On a sports-field marking robot a rolling disc masks the outer edge of the painted line, and this arm carries it. At one end the arm sits on a 12 mm journal and is screwed to a hub of 42 mm diameter with two M4 screws on a 31 mm circle. The disc's axle is 145 mm away, where a bearing housing of 60 mm diameter is fixed by two M4 screws on a 43 mm circle and a 14 mm spindle passes through. The housing is open toward the arm, which has to back the outer ring of its ball bearing, 26 mm in outside diameter. The housing's seat lies 30 mm further outboard than the hub's face, because a wall and its side plate, 8.5 to 15.5 mm outboard of that face, cover the pivot and end about 40 mm from it. The disc, 156 mm in diameter, turns on the arm's inboard side, 18.5 to 20 mm outboard of the hub's face, and its rim comes to 67 mm from the pivot. Someone will shove the disc's axle sideways with 150 N. The arm lives in wet paint and grass; the yearly number is 1,000.

The pivot is inside a wall and the disc outside it, so the arm has to step outward once it is past the wall's edge. A double bend does that in one piece: 5 mm 304 stainless, laser-cut and cranked 25 mm at 60°, starting about 44 mm from the pivot. With the sheet's own thickness, the housing's seat comes out at 30 mm.

The sideways shove sets the section. At the outer hub screw, 150 N x 130 mm meets a strip 30 mm wide less a 4.5 mm hole, which gives about 183 MPa. The steel yields at about 205 MPa, so thinner sheet would bend.

The ends are round, 42 mm over the hub and 56 mm under the housing. The two M4 threads for the housing are tapped in the 5 mm sheet after folding. The 20 mm hole between them clears the spindle yet still backs the bearing's outer ring. Tumbling rounds the edges.

CAD program (build123d, mm):

```python
"""Outer arm. The origin lies on the pivot's axis, in the hub's face; x runs toward the disc's axle, and outboard is -z."""

import math
from build123d import *

def sin(angle):
    return math.sin(math.radians(angle))


def cos(angle):
    return math.cos(math.radians(angle))


def tan(angle):
    return math.tan(math.radians(angle))


Z = Vector(0, 0, 1)
THIN, SHEET, PLATE, THICK = 2, 3, 4, 5
BEND_R = {THIN: 2, SHEET: 4, PLATE: 5, THICK: 5}
CLEAR = {3: 3.4, 4: 4.5, 5: 5.5, 6: 6.6, 8: 9, 10: 11}
SPRAY_OUT = -504
DISC_Y = -510.5
ARM_L = 145
ARM_W = 30
ARM_GAP = 5
CRANK_ANGLE = 60
CRANK_U = 44
JOURNAL_D = 12
THRUST_T = 2
END_PLAY = 0.5
BOSS_D = 42
BOSS_PITCH = 31
DISC_HUB_D = 60
DISC_HUB_PCD = 43
OUTER_BOSS_Y = SPRAY_OUT + THICK + 1 + END_PLAY + THRUST_T + THICK  # wall, flange of the bush, play, washer, outer arm


def flip(point, side=-1):
    point = Vector(point)
    return Vector(point.X, side * point.Y, point.Z)


def ring(pcd, count, start=0):
    return [Pos(pcd / 2 * cos(start + 360 * k / count), pcd / 2 * sin(start + 360 * k / count)) for k in range(count)]


def outline(*corners):
    """A flat face through its corners. A corner is a point, or (point, radius)."""
    rounded = [c if len(tuple(c)) == 2 and not isinstance(tuple(c)[0], (int, float)) else (c, 0) for c in corners]
    face = Face(Wire.make_polygon([Vector(point) for point, _ in rounded]))
    for point, radius in rounded:
        if radius:
            face = face.fillet_2d(radius, [face.vertices().sort_by_distance(Vector(point))[0]])
    return face


def rod(d, low, high, mode=Mode.ADD):
    with Locations((0, 0, (low + high) / 2)):
        Cylinder(d / 2, abs(high - low), mode=mode)


def holes(places, d, low=-9, high=9):
    with Locations(*places):
        rod(d, low, high, Mode.SUBTRACT)


def band(a, b, way, reach, depth):
    """A strip along the line a to b that runs `depth` to one side of it and `reach` past each end."""
    along = (b - a).normalized()
    a, b = a - along * reach[0], b + along * reach[1]
    return outline(a - way, b - way, b + way * depth, a + way * depth)


def fold(t, toward, *panels, radii=None):
    """Folded sheet. Each panel is a list of corners on one skin, and the metal of the first lies `toward` that side.
    Every later panel begins with its bend line, which lies on an edge of an earlier one; that edge is set back for the bend."""
    whole = [outline(*panel) for panel in panels]
    points = [[Vector(c[0]) if len(tuple(c)) == 2 else Vector(c) for c in panel] for panel in panels]
    faces, normal = list(whole), whole[0].normal_at()
    normals, bends = [normal if normal.dot(toward) > 0 else -normal], []
    for child, (a, b, c, *_) in enumerate(points[1:], 1):
        along, middle = (b - a).normalized(), (a + b) / 2
        parent, p, q = next((k, p, q) for k in range(child) for p, q in zip(points[k], points[k][1:] + points[k][:1])
                            if (p - middle).length + (q - middle).length - (p - q).length < 1e-4)
        up = normals[parent]
        out = up.cross(along) * (-1 if whole[parent].is_inside(middle + up.cross(along)) else 1)
        rise = (c - a - along * (c - a).dot(along)).normalized()
        angle, r = math.degrees(math.atan2(rise.dot(up), rise.dot(out))), (radii or {}).get(child, BEND_R[t])
        skin_r = r + t if angle > 0 else -r
        setback = skin_r * tan(angle / 2)
        reach = [0 if whole[parent].is_inside(end + (end - other).normalized() + out * 0.1) else 3 * setback for end, other in ((p, q), (q, p))]
        faces[parent] = faces[parent].cut(band(p, q, -out, reach, setback)).face()
        faces[child] = faces[child].cut(band(a, b, rise, [3 * setback] * 2, setback)).face()
        normals.append(up.rotate(Axis((0, 0, 0), out.cross(up)), angle))
        bends.append((parent, child, a - out * setback, a + rise * setback, along, up, out.cross(up), skin_r, angle))
    solids = [Solid.extrude(face, normal * t) for face, normal in zip(faces, normals)]
    for parent, child, start, end, along, up, turn, skin_r, angle in bends:
        spans = [[(v.center() - line).dot(along) for v in faces[k].vertices() if (v.center() - line).cross(along).length < 1e-4] for k, line in ((parent, start), (child, end))]
        a, b = start + along * max(map(min, spans)), start + along * min(map(max, spans))
        solids.append(Solid.revolve(outline(a, b, b + up * t, a + up * t), abs(angle), Axis(start + up * skin_r, turn * angle)))
    add(solids[0].fuse(*solids[1:], tol=1e-5))


def mirrored(panel):
    return [(flip(c[0]), c[1]) if len(tuple(c)) == 2 else flip(c) for c in panel]


def symmetric(*left):
    """A panel from the corners of its left half."""
    return [*left, *mirrored(left)[::-1]]


def boss_end(z, bore, t=THICK):
    """The round end of an arm that is screwed to a boss."""
    rod(BOSS_D, z, z + t)
    holes([Pos(0, 0, z)], bore + 0.3)
    holes([Pos(0, 0, z) * spot for spot in ring(BOSS_PITCH, 2)], CLEAR[4])


def disc_end(z):
    with Locations((ARM_L, 0)):
        rod(DISC_HUB_D - 4, z, z + THICK)
    holes([Pos(ARM_L, 0, z)], 20)
    holes([Pos(ARM_L, 0, z) * spot for spot in ring(DISC_HUB_PCD, 2, 90)], 4)


crank = DISC_Y - ARM_GAP - OUTER_BOSS_Y
knee, half = CRANK_U - crank / tan(CRANK_ANGLE), ARM_W / 2
with BuildPart() as arm:
    fold(THICK, -Z, symmetric((0, half, 0), (CRANK_U, half, 0)),
         [(CRANK_U, half, 0), (CRANK_U, -half, 0), (knee, -half, crank), (knee, half, crank)],
         [(knee, half, crank), (knee, -half, crank), (ARM_L, -half, crank), (ARM_L, half, crank)])
    boss_end(-THICK, JOURNAL_D)
    disc_end(crank - THICK)

result = arm.part
```
